Design the sheet for a servo motor's stator core. The stack is 90 long, and we need 540,000 sheets a year.

Datum: the shaft axis. The rotor has eight poles and is 90.6 across. Around it go twelve coils of 148 turns, 0.6 mm wire, laid in place by a 2 mm needle that comes through from the bore. The flux per coil is 1.66 mWb and alternates at up to 280 Hz.

The stack sits in an aluminium housing bored 140 H7. It must pass 52 Nm to it, with the housing at 125 °C and the core at 135. Two leads in a flat sleeve, 4.4 x 2.4, run along the outside of the stack at 105 degrees.

At 280 Hz the sheet has to limit eddy currents, so I use coated M400-50A, 0.5 thick. At this number a progressive die is the only sensible tool.

Twelve teeth, 13 wide, carry 1.66 mWb at 1.42 T over the 90 mm stack. Neighbouring teeth peak a third of a cycle apart, so the yoke carries up to 1.66 / √3 = 0.96 mWb, more than half a tooth's flux. It has 7.1 mm behind the middle of a slot and just 6.5 at the slot's corners, which makes 1.64 T there. M400-50A carries that at about 5,000 A/m, so the yoke will do, but it has nothing to spare. The bore is 92, which leaves 0.7 mm round the rotor. Tooth tips are 2 mm thick, and the 3.5 mm slot mouths pass the needle.

The outside is ground to 140.25. Heat takes 0.15 of that fit and the widest bore 0.04, so 0.06 still grips at the worst.

The leads lie in a notch 5 wide and 4 deep. I turn the sheet so that the notch falls behind a tooth, where the iron is deepest. Even there it leaves only 5.7 mm between its corners and the slots', and 0.96 mWb makes 1.87 T in that neck. It saturates, but it is only some 5 mm long: at 30,000 A/m it takes 150 A, against about 3,500 A from each of the rotor's 4 mm magnets. That costs at most 4% of the flux at this one tooth, so the notch can stay.

The part in FreeCAD (millimetres):

```python
"""Stator lamination."""

from math import cos, radians, sin, tan

import FreeCAD as App
import Part
from FreeCAD import Vector

SHEET_T = 0.5
STATOR_D, STATOR_BORE = 140, 92
STATOR_SHRINK = 0.25  # in the widest H7 bore it is still 0.06 tight with the housing at 125 C and the core at 135 C
TEETH, TOOTH_W = 12, 13
SLOT_FROM, SLOT_TO, SLOT_MOUTH, SLOT_R, TIP_R = 48, 63, 3.5, 1, 0.5
HALF_PITCH = 180 / TEETH
LEAD_NOTCH_W, LEAD_NOTCH_DEPTH = 5, 4
BRAKE_WAY_ANGLE = 105


def polar(r, angle):
    return r * cos(radians(angle)), r * sin(radians(angle))


def slot_half_width(x, inset=0):
    """From a slot's middle to the flank of its tooth, at x from the axis."""
    return x * tan(radians(HALF_PITCH)) - (TOOTH_W / 2 + inset) / cos(radians(HALF_PITCH))


def upright_edges(shape):
    return [e for e in shape.Edges if e.BoundBox.ZLength > SHEET_T / 2]


def slot_prism(inset=0):
    """A slot with its mouth."""
    start, end = SLOT_FROM + inset, SLOT_TO - inset
    points = [Vector(x, side * slot_half_width(x, inset), 0) for x, side in ((start, -1), (end, -1), (end, 1), (start, 1))]
    slot = Part.Face(Part.makePolygon(points + points[:1])).extrude(Vector(0, 0, SHEET_T))
    slot = slot.makeFillet(SLOT_R - inset, [e for e in upright_edges(slot) if e.CenterOfMass.x > end - 0.01])
    slot = slot.makeFillet(TIP_R - inset, [e for e in upright_edges(slot) if e.CenterOfMass.x < start + 0.01])
    mouth = Part.makeBox(2 * SLOT_MOUTH, SLOT_MOUTH, SHEET_T, Vector(SLOT_FROM - SLOT_MOUTH, -SLOT_MOUTH / 2, 0))
    return slot.fuse(mouth).removeSplitter()


slot = slot_prism()
sheet = Part.makeCylinder((STATOR_D + STATOR_SHRINK) / 2, SHEET_T)
sheet = sheet.cut(Part.makeCylinder(STATOR_BORE / 2, SHEET_T))
for i in range(TEETH):
    sheet = sheet.cut(slot.rotated(Vector(0, 0, 0), Vector(0, 0, 1), i * 360 / TEETH))

# notch for the brake leads
notch = Part.makeBox(2 * LEAD_NOTCH_DEPTH, LEAD_NOTCH_W, SHEET_T, Vector(-LEAD_NOTCH_DEPTH, -LEAD_NOTCH_W / 2, 0))
notch = notch.makeFillet(SLOT_R, upright_edges(notch))
notch.Placement = App.Placement(
    Vector(*polar(STATOR_D / 2, BRAKE_WAY_ANGLE), 0), App.Rotation(Vector(0, 0, 1), BRAKE_WAY_ANGLE)
)
sheet = sheet.cut(notch)

result = sheet.removeSplitter()
Part.show(result)
```
